A laboratory freezer has a hinged front grille of about 5.5 kg, and this part holds one end of its vertical hinge axis, one above the grille and one below, so 6,000 are needed a year. The axis lies 53 mm in front of the flat steel panel that carries the part, and the grille's back 7 mm; the grille reaches from 90 to 528 mm above the floor and the panel from 90 to 530 mm. The grille's 1 mm end plates have 6.3 mm holes for M6 pins, a 1.6 mm nylon washer runs between plate and bracket, and the grille must go on after everything is painted.

The grille's axis stands 53 mm off the panel, so an L does the job: a 30 mm foot welded to the panel and an arm that carries the pin. It is cut and folded from 3 mm S355, 32 mm wide.

If the lower bracket takes all the weight, the arm sees 55 N × 50 mm / 48 mm³ = 57 MPa at the bend. That is a sixth of the yield stress and leaves room for the grille's sideways pull and for knocks.

The pin has to go in last. An 8.7 mm hole therefore takes an M6 clinch nut, and a bolt driven from outside pokes through into the grille. The arm runs 12 mm past the axis to give the nut metal all round. The bracket is symmetrical about its arm, so the same piece serves top and bottom when turned over. The thread is masked during painting.

CAD program (build123d, mm):

```python
"""Grille bracket, as it stands below the grille. The origin lies on the hinge axis, in the arm's underside; x points away from the panel.
D and GRILLE_PIVOT[1] are the distances of the panel's face and of the axis from the freezer's back."""

from build123d import *

D = 785
GRILLE_PIVOT = (557, 838)
BRACKET_T = 3
BRACKET_W = 32
CLINCH_HOLE = 8.7


def folded(points, t, long, r=None):
    """Sheet bent along y; points (x, z) lie on its middle plane, and the inside radius is one thickness unless given."""
    with BuildPart() as sheet:
        with BuildSketch(Plane.XZ):
            with BuildLine():
                FilletPolyline(*points, radius=(r or t) + t / 2)
            trace(line_width=t)
        extrude(amount=long / 2, both=True)
    return sheet.part


x = D - GRILLE_PIVOT[1] + BRACKET_T / 2
with BuildPart() as bracket:
    add(folded([(x, 30), (x, BRACKET_T / 2), (12, BRACKET_T / 2)], BRACKET_T, BRACKET_W))
    Hole(CLINCH_HOLE / 2)

result = bracket.part
```
